Passes the push of a test actuator from the tool to the end of the piston rod.

- Datum: the rod's end face, a flat annulus from 52 to 67.1 mm diameter
- A threaded insert in the rod has a neck of 41.95 mm, which reaches 12 mm beyond the datum and has two flats 36 mm apart. The neck must not touch the tool
- The tool is drawn against this part by an M27 stud through the insert
- Load: 100 kN of compression, repeated, on top of the stud's preload
- The tool has to sit square to the rod
- The part must stay on the rod while no tool is fitted
- Dry laboratory air, some oil
- 150 a year

The neck ends 12 mm out, so a 13 mm ring keeps the tool 1 mm clear of it. All the push then goes through the ring. The rod's annulus is the smaller contact face: 100 kN on 1,412 mm² is 71 MPa, before preload, and quenched and tempered 42CrMo4 suits that.

Rim and bore are turned in one chucking; the 42 mm bore centres the ring on the neck. Both faces are then ground parallel, because any wedge would tilt the tool. They stay free of zinc, which is soft and would settle under the preload. The rest gets 5 µm against rust.

Two M5 threads, opposite each other at mid-height, take set screws that bear on the neck's flats. They hold the ring when the tool is off and carry none of the push.

The part in build123d (millimetres):

```python
"""Thrust ring."""

import math
from collections import namedtuple
from build123d import *

ROD_D = 69.9
RING_L = 13
RING_SCREW = (5, 12)
NECK_D = 42
PITCH = {2.5: 0.45, 3: 0.5, 4: 0.7, 5: 0.8, 6: 1, 8: 1.25, 10: 1.5, 12: 1.75, 16: 2}
DOWN = (0, 0, -1)
FAR = (0, 1, 0)
Drilling = namedtuple("Drilling", "at way d depth thread seat ream angle port", defaults=(None, None, None, 140, None))


def in_jig(*holes):
    """Holes from the drill press end in a twist drill's point."""
    return [h._replace(angle=118) for h in holes]


def tapped(at, way, m, engaged, pitch=None, depth=0, seat=None):
    """A hole for a thread that goes in by `engaged`: tapped 1.5 pitches further, and drilled 1.6 more."""
    pitch = pitch or PITCH[m]
    thread = math.ceil(2 * engaged + 3 * pitch) / 2
    return Drilling(at, way, round((m - pitch) * 20) / 20, max(depth, math.ceil(2 * thread + 3.2 * pitch) / 2), (m, pitch, thread), seat)


def taper(size):
    """A port's mouth as (diameter, depth): the O-ring's taper, and 45 degrees on to the thread."""
    throat = size.mouth - 2 * size.deep * math.tan(math.radians(size.angle))
    return [(size.mouth, 0), (throat, size.deep), (size.m, size.deep + (throat - size.m) / 2)]


RING_HOLES = {"set screws": in_jig(*(tapped((s * ROD_D / 2, 0, RING_L / 2), (-s, 0, 0), RING_SCREW[0], (ROD_D - NECK_D) / 2 + 1) for s in (1, -1)))}


def point(d, angle=140):
    """The height of a drill's point; drills over 25 mm have a flat end."""
    return d / 2 / math.tan(math.radians(angle / 2)) if d <= 25 and angle < 180 else 0


def every(table):
    return [h for holes in table.values() for h in holes]


def outline(points, plane=Plane.XY, rounds=()):
    """A sketch through the points; rounds: (point, radius) for the corners that are rounded."""
    with BuildSketch() as sketch:
        with BuildLine():
            Polyline(*points, close=True)
        make_face()
        for corner, radius in rounds:
            fillet(sketch.vertices().sort_by_distance((*corner, 0))[0], radius)
    return plane * sketch.sketch


def spin(points, mode=Mode.ADD, axis=Axis.Z):
    """Revolves a half section of (diameter, height) points."""
    flat = Plane.XZ if axis == Axis.Z else Plane((0, 0, 0), x_dir=FAR, z_dir=DOWN)
    revolve(outline([(d / 2, z) for d, z in points], flat), axis, mode=mode)


def facing(at, way, x_dir=None):
    return Plane(at, x_dir=x_dir, z_dir=way).location


def drill(holes):
    """Cuts each hole with its point, thread, reamed length, and seat or taper."""
    for h in holes:
        steps = [s for s in (h.seat, h.thread and (h.thread[0], h.thread[2]), h.ream, h.d and (h.d, h.depth)) if s]
        section = [(0, -1)]
        if h.port:
            section += [(h.port.mouth / 2, -1), *((d / 2, depth) for d, depth in taper(h.port))]
        top = section[-1][1]
        for d, depth in steps:
            section += [(d / 2, top)] * (section[-1] != (d / 2, top)) + [(d / 2, depth)]
            top = depth
        section.append((0, top + point(h.d, h.angle)))
        with BuildPart(mode=Mode.PRIVATE) as tool:
            revolve(outline(section, Plane.XZ), Axis.Z)
        add(facing(h.at, h.way) * tool.part, mode=Mode.SUBTRACT)


RING_RIM = [(ROD_D - 1, 0), (ROD_D, 0.5), (ROD_D, RING_L - 1), (ROD_D - 2, RING_L)]
RING_BORE = [(NECK_D + 1, RING_L), (NECK_D, RING_L - 0.5), (NECK_D, 0.5), (NECK_D + 1, 0)]

with BuildPart() as collar:
    spin([*RING_RIM, *RING_BORE])
    drill(every(RING_HOLES))

result = collar.part
```
